A 28 mm servo motor drives a robot's wrist by a toothed belt, and this part holds it on the forearm so that the belt can be tensioned. With the motor's shaft as datum, the forearm offers a flat face with two M4 threads, 25 mm toward the driven pulley and 18 mm to either side of the belt line. The motor hangs through a 39 mm opening in that face. It has a 20 mm pilot, 2 mm high, and four M3 threads on a 30 mm circle, turned 8 degrees from symmetry with the belt line. Its pulley, 26 mm over the flanges, starts 5 mm above the motor's face. The belt pulls with up to 25 N besides its tension and needs 3 mm of adjustment. Fifty a year.

The space under the pulley decides the thickness. The motor's M3 screw heads reach under the pulley's flange, and button heads are 1.65 mm high. A 2.5 mm sheet leaves 0.85 mm between them and the flange.

At that thickness I choose steel, DC01, laser-cut, deburred and zinc plated. The part stays flat and needs no bend.

Two slots, 4.5 mm wide with 3 mm of travel, run along the belt line. The motor is pulled back to tension the belt, and the two M4 screws then clamp the plate. A 20.3 mm hole centres the motor by its pilot, and four 3.4 mm holes take its screws.

The outline is a band drawn round the two slots and the two far motor screws, so the plate is no larger than its holes ask.

The part in OpenSCAD (millimetres):

```openscad
// J5 motor mount; J5 is the wrist's joint.
//
// The origin is the wrist centre, on the driven pulley's axis, not the motor's shaft. The shaft stands 87 mm from it,
// at 188 degrees from x toward z. The plate lies on the forearm's face at y = -39, and the pulley is on its -Y side.

$fn = 96;

CLEAR_3 = 3.4;
CLEAR_4 = 4.5;

function polar(r, angle, at = [0, 0]) = at + r * [cos(angle), sin(angle)];

function ring(pcd, count, start = 0, at = [0, 0]) =
    [for (k = [0 : count - 1]) polar(pcd / 2, start + 360 * k / count, at)];

module slot(at, angle, travel, width) {
    hull()
        for (way = [-1, 1])
            translate(polar(way * travel / 2, angle, at)) circle(d = width);
}

MOTOR_30_PCD = 30;
MOTOR_30_PILOT = 20;
J5_CENTRES = 87;
J5_SLANT = 188;
J5_MOTOR_AT = polar(J5_CENTRES, J5_SLANT);

// A point u along the J5 belt from the wrist centre, and v across it.
function along_belt(u, v) = polar(v, J5_SLANT - 90, polar(u, J5_SLANT));

FORK_FLOOR = 39;
J5_PLATE_THICK = 2.5;
J5_PLATE_TAPS = [along_belt(62, 18), along_belt(62, -18)];

motor_holes = ring(MOTOR_30_PCD, 4, 45, J5_MOTOR_AT);

module face() {
    hull() {
        for (at = J5_PLATE_TAPS) translate(at) circle(r = 6);
        for (k = [1, 2]) translate(motor_holes[k]) circle(r = 5);
    }
}

// A plate that carries a belt's motor, with slots along the belt for its tension.
module motor_mount() {
    translate([0, -FORK_FLOOR, 0])
        rotate([90, 0, 0])
            linear_extrude(J5_PLATE_THICK)
                difference() {
                    face();
                    translate(J5_MOTOR_AT) circle(d = MOTOR_30_PILOT + 0.3);
                    for (at = motor_holes) translate(at) circle(d = CLEAR_3);
                    for (screw = J5_PLATE_TAPS) slot(screw, J5_SLANT, 3, CLEAR_4);
                }
}

motor_mount();
```
